Inside a robot arm, cable bundles are tied down on both sides of each joint they cross. This part holds one tie point.

- Seat: a flat machined pad or steel face with one M4 thread. Take the seat and the screw's axis as datum.
- Bundle: 6 to 16 mm across, parallel to the seat, its middle 27 mm above it. It lies beside the screw, its near side about 11 mm from the screw's axis. At one place it lies on the screw's side; at another, 24 mm below the seat in a 31 mm hole, whose middle is 19 mm from the screw's axis; there it runs along the hole, not parallel to the seat.
- Hold it with an ordinary cable tie up to 4.8 mm wide, which must not slide along the bundle.
- Allow for a 50 N pull on the bundle in any direction.
- An M4 cap screw, head 7 mm across, must go in straight from above. At the 31 mm hole it is an M4 button screw on a 9 mm washer.
- Dry, greasy surroundings.
- Eight in each arm, 2,400 a year.

One screw and one tie need only an angle, so I cut it from 3 mm S235 and bend it once. The screw's hole is drilled after that: its edge is only 2.25 mm from the bend, and a hole cut in the blank would be pulled oval. The tie and moving wires bear on the edges of the leg and its slot, which would cut into them if left sharp; these are rounded by 0.5 mm before plating, and the foot's long edges with them. Zinc plating protects it.

The foot has a 4.5 mm hole and runs 6 mm past its centre, away from the leg. The leg's outer face stands 10.5 mm from the screw's axis. Its 3 mm inside bend begins 4.5 mm from that axis, so the 7 mm screw head sits flat with 1 mm to spare. At the 31 mm hole the bracket is turned over and its leg hangs in the hole: the middle of the metal above its slot then lies 27 - 3 = 24 mm below the seat, and the 9 mm washer just finds room on the foot's other face, where the outside bend also begins 4.5 mm from the axis.

The leg is 32 mm high and 12 mm wide. A 6 x 4 mm slot takes the tie, which loops over the 10 mm of metal above it. The middle of that bridge is at 27 mm, level with the bundle, and the slot's sides stop the tie from wandering. In the 31 mm hole the bundle runs along the leg, and a tie looped over the bridge runs the same way and can't grip it. So the leg has a notch in each side, 5.5 mm high and 1.5 mm deep, with its middle at 27 mm; in that hole the tie goes round leg and bundle, and the notches keep it from slipping off the end.

The worst pull slants up across the screw and bends the foot: 50 N x 32 mm on the 7.5 x 3 mm left beside the hole, less its rounded corners, gives about 146 MPa, 62% of the steel's 235 MPa yield.

The part in CadQuery (millimetres):

```python
"""Short cable bracket."""

import cadquery as cq

CLEARANCE = {3: 3.4, 4: 4.5, 5: 5.5, 6: 6.6, 8: 9}
BRACKET_THICK, BRACKET_FOOT, BRACKET_TOE, BRACKET_BEND = 3, 10.5, 6, 3
SHORT_LEG, TIE_SLOT, TIE_BRIDGE = 32, (6, 4), 10
BRACKET_WIDTH = {SHORT_LEG: 12}
TIE_NOTCH, LEG_EDGE = (1.5, 5.5), 0.5  # a notch's depth and height; the rounding where tie and wires bear


def cable_bracket(leg):
    outer, t = BRACKET_BEND + BRACKET_THICK, BRACKET_THICK
    slot = (
        cq.Workplane("YZ", origin=(0, 0, leg - TIE_BRIDGE - TIE_SLOT[1] / 2))
        .rect(*TIE_SLOT)
        .extrude(BRACKET_FOOT)
        .edges("|X")
        .fillet(1)
    )
    hole = cq.Workplane("XY").circle(CLEARANCE[4] / 2).extrude(t)
    return (
        cq.Workplane("XZ")
        .moveTo(-BRACKET_TOE, 0)
        .lineTo(BRACKET_FOOT - outer, 0)
        .tangentArcPoint((BRACKET_FOOT, outer), relative=False)
        .lineTo(BRACKET_FOOT, leg)
        .lineTo(BRACKET_FOOT - t, leg)
        .lineTo(BRACKET_FOOT - t, t + BRACKET_BEND)
        .tangentArcPoint((BRACKET_FOOT - t - BRACKET_BEND, t), relative=False)
        .lineTo(-BRACKET_TOE, t)
        .close()
        .extrude(BRACKET_WIDTH[leg] / 2, both=True)
        .cut(slot)
        .cut(hole)
    )


def make_short_cable_bracket():
    half, middle = BRACKET_WIDTH[SHORT_LEG] / 2, SHORT_LEG - TIE_BRIDGE / 2
    # notches for a tie that goes round leg and bundle; their mouths stay square, to hold it
    notches = (
        cq.Workplane("YZ")
        .pushPoints([(half, middle), (-half, middle)])
        .rect(2 * TIE_NOTCH[0], TIE_NOTCH[1])
        .extrude(BRACKET_FOOT)
        .edges("|X")
        .fillet(0.3)
    )
    return (
        cable_bracket(SHORT_LEG)
        .cut(notches)
        .edges("(not |X) or >Z")
        .filter(lambda e: e.Center().z > BRACKET_BEND + BRACKET_THICK + 1)
        .fillet(LEG_EDGE)  # runs on round the bend and along the foot
    )


result = make_short_cable_bracket()
```
